A lifting column on a laboratory stand comes down on this plate at the end of each descent. Measure from the column's centre, x right, y back.

- Above: the column's shell, an aluminium tube of 94 x 110 mm with 5 mm bevelled corners and 2.5 mm walls. It rests here with up to 24 N, and a hand may add 55 N.
- Three 14 mm rods stand on the plate at x = -29, 0 and 29, y = 6. M6 screws come up through the base into them. The screws reach 19 mm above the base, and the rods are threaded 18 mm deep.
- A gas spring with a 15 mm tube, at (-24, 38), is already in place when the plate goes on.
- Below: a flat iron base with open 6.6 mm holes at (-30, -42), (30, -42) and (30, 32), which should be covered.

The plate shows when the column is up, and gets wet. 1,500 a year.

The plate has to give the shell a landing face, let the screws and the gas spring through, and hide three holes. All of that is flat work, so it is laser-cut from mild steel and needs no tool of its own.

It lies on the base over its whole area, so it doesn't bend. The landing load of 79 N spreads along the shell's edge and is negligible for steel.

The outline repeats the shell's 94 x 110 mm with its bevelled corners, so the edge lands on metal all round. At 3 mm thick it leaves 19 - 3 = 16 mm of screw in each rod, clear of the end of the 18 mm thread. Three 6.6 mm holes pass the M6 screws. The fourth hole is 16 mm, because the plate is lowered over the spring's 15 mm tube.

Bare mild steel would rust under the drips, so it is powder-coated, in black.

The part in CadQuery (millimetres):

```python
"""Sole plate."""

import cadquery as cq

COLUMN_W = 94
COLUMN_D = 110
COLUMN_CORNER = 5
SOLE_T = 3
ROD_X = 29
ROD_Y = 6
RODS = [(-ROD_X, ROD_Y), (ROD_X, ROD_Y), (0, ROD_Y)]
STRUT = (-24, 38)
STRUT_D = 15


plate = (
    cq.Workplane("XY")
    .box(COLUMN_W, COLUMN_D, SOLE_T, centered=(True, True, False))
    .edges("|Z")
    .chamfer(COLUMN_CORNER)
    .edges("|Z")
    .fillet(2)
    .faces(">Z")
    .workplane(origin=(0, 0, 0))
    .pushPoints(RODS)
    .hole(6.6)
    .pushPoints([STRUT])
    .hole(STRUT_D + 1)
)

result = plate
```
